- Bonds a fan module electrically to the sheet-metal bay it slides into, all round, with contacts 15 mm apart at most.
- Datum: module axis; x right, z up, seen from the front.
- Bay walls: 20.25 mm from the axis on all four sides. The module can shift 0.25 mm either way.
- Clamped between a 38 mm square plate in front and a 38.8 mm square spacer behind. M3 screws pass at (±16, 16) and (-16, -16), and 1.6 mm pegs at (11.5, 17.4) and (-17.4, -11.5).
- Room for contacts: in front of the clamped faces, outside a duct whose sides lie 19.2 mm from the axis and whose corner bosses reach 19.6 mm.
- Keep a 35 mm wide airway open.
- The module is pulled out forwards, past openings in the side walls; nothing may snag.
- 60,000 a year.

Sixteen fingers, four a side at 10 mm pitch, rise from one flat frame of 0.15 mm stainless spring strip (301). Their crests stand 20.6 mm from the axis, so a centred module bends each by 0.35 mm. Over 5.65 mm from root to crest that gives 1.5 x 185,000 x 0.15 x 0.35 / 5.65² = 460 MPa, which hard strip springs back from. Strip of 0.2 mm would press 2.4 times as hard.

With the module against one wall the bend is 0.6 mm and the tip rests on the duct. I estimate up to 1140 MPa there, which needs a test.

The fingers point forwards, so their free ends lead on the way out. I turn the tips back to 19.9 mm from the axis, inside the wall even after a 0.25 mm shift.

The frame is pierced and blanked in a progressive die, then the fingers are formed. Their root bend has an inside radius of 0.6 mm, four thicknesses.

CAD program (CadQuery, mm):

```python
"""EMI shield. A frame with sixteen contact fingers, which rise along z from a band on each side.

Here x is right, y is up and z points forwards; z = 0 is the frame's rear face, on the spacer.
"""

import math

import cadquery as cq

TIE = 16
TIES = [(-TIE, TIE), (TIE, TIE), (-TIE, -TIE)]
FREE_CORNER = (TIE, -TIE)
PEGS = [(11.5, 17.4), (-17.4, -11.5)]
PEG_HOLE = 1.75
SHIELD_T, SHIELD_FLAT, SHIELD_HOLE = 0.15, 19.1, 3.4
SHIELD_WINDOW, SHIELD_WINDOW_R = 35.2, 14
FINGER_W, FINGER_PITCH, FINGER_TIP_R, FINGER_BAND = 8, 10, 2.6, 1
FINGER_BENDS = [(0.6, 82, 5.2), (3, 23, 2.2)]
FINGERS = [(k - 1.5) * FINGER_PITCH for k in range(4)]


def bent_face(height):
    """Points (y, z) along the sheet face that starts at this height: each bend's middle and end, then its straight."""
    y, z, heading = SHIELD_FLAT, height, 0
    points = [(y, z)]
    for radius, angle, straight in FINGER_BENDS:
        r = radius + SHIELD_T - height
        for _ in range(2):
            turned = heading + math.radians(angle / 2)
            y += r * (math.sin(turned) - math.sin(heading))
            z += r * (math.cos(heading) - math.cos(turned))
            heading = turned
            points.append((y, z))
        y += straight * math.cos(heading)
        z += straight * math.sin(heading)
        points.append((y, z))
    return points


outer, inner = bent_face(0), bent_face(SHIELD_T)
tip = (outer[6][1] + inner[6][1]) / 2

side = (
    cq.Workplane("YZ")
    .moveTo(SHIELD_FLAT - 1, 0)
    .lineTo(*outer[0])
    .threePointArc(outer[1], outer[2])
    .lineTo(*outer[3])
    .threePointArc(outer[4], outer[5])
    .lineTo(*outer[6])
    .lineTo(*inner[6])
    .lineTo(*inner[5])
    .threePointArc(inner[4], inner[3])
    .lineTo(*inner[2])
    .threePointArc(inner[1], inner[0])
    .lineTo(SHIELD_FLAT - 1, SHIELD_T)
    .close()
    .extrude(SHIELD_FLAT, both=True)
)

finger = (
    cq.Workplane("XY")
    .box(FINGER_W, 25, 20, centered=(True, False, False))
    .edges("|Y")
    .edges(">Z")
    .fillet(FINGER_TIP_R)
    .translate((0, 0, tip + 0.02 - 20))
)
outline = cq.Workplane("XY").box(
    2 * FINGERS[-1] + FINGER_W,
    25,
    2 * (SHIELD_T + FINGER_BENDS[0][0] + FINGER_BAND),
    centered=(True, False, True),
)
for x in FINGERS:
    outline = outline.union(finger.translate((x, 0, 0)))
side = side.intersect(outline)

shield = cq.Workplane("XY").rect(2 * SHIELD_FLAT, 2 * SHIELD_FLAT).extrude(SHIELD_T)
for k in range(4):
    shield = shield.union(side.rotate((0, 0, 0), (0, 0, 1), 90 * k))

window = (
    cq.Workplane("XY")
    .rect(SHIELD_WINDOW, SHIELD_WINDOW)
    .extrude(SHIELD_T)
    .edges("|Z")
    .fillet(SHIELD_WINDOW_R)
)
tie_holes = (
    cq.Workplane("XY")
    .pushPoints(TIES + [FREE_CORNER])
    .circle(SHIELD_HOLE / 2)
    .extrude(SHIELD_T)
)
peg_holes = cq.Workplane("XY").pushPoints(PEGS).circle(PEG_HOLE / 2).extrude(SHIELD_T)

result = shield.cut(window).cut(tie_holes).cut(peg_holes)
```
